Hold a drone's satellite aerial and compass clear of its body. The aerial weighs 18 g, and its underside must stand at least 25 mm above the crown of the cover, which is 84 mm above the arm's axis. The whole aerial, 7 mm high, must stay below 190 mm.

The mast's lower end rests at 14 mm above that axis, glued into a socket 20 mm deep, which is 8.1 mm in diameter at its floor and widens to 8.6 at its mouth. The aerial's own socket is also 8.1 mm, 8 deep, and closed at its underside's level. A twisted lead of four thin wires, about 3 mm thick, runs down the inside.

Blades pass 74 to 97 times a second in the hover and 150 at peak speed, and the mast must not ring with them. Nothing magnetic near the compass. Spray and sun; 2,000 a year.

The sockets set the outside at 8 mm, so length, wall and material remain. The aerial needs to start at 109 mm or higher. A mast of 102 mm puts it at 116, and anything longer only lowers the pitch at which it rings.

I take 6061-T6 tube: not magnetic, stiff, and anodised against spray. It is sawn to length and tumbled, so that its ends do not cut the lead. The 1.5 mm wall leaves a 5 mm bore for the 3 mm lead.

Above the socket, 82 mm stands free. With EI of 11.8 N·m² its stiffness is 3EI/L³ = 64 N/mm. Carrying about 20 g, it rings near 290 Hz, three times the fastest beat in the hover and nearly twice the peak. That assumes a rigid foot. The real one is glass-filled nylon, and its socket stands beside the arm on two ribs 3.2 mm thick and 7.6 mm apart. When the mast sways along the arm they twist, and I put their stiffness, very roughly, at 40 N/mm at the aerial. In series with the mast's 64 that leaves 25 N/mm and a pitch near 180 Hz: still 1.8 times the fastest beat in the hover, but only 1.2 times the peak. So the peak is not yet proven clear: tap a mounted mast and measure its pitch. If that comes close to 150 Hz, the foot needs thicker ribs; the mast can stay as it is.

The part in CadQuery (millimetres):

```python
"""Mast. z runs up from its lower end, which rests 14 mm above the arm's axis."""

import cadquery as cq

MAST_D = 8
MAST_WALL = 1.5
MAST_L = 102

d = MAST_D
wall = MAST_WALL
length = MAST_L

result = cq.Workplane("XY").circle(d / 2).circle(d / 2 - wall).extrude(length)
```
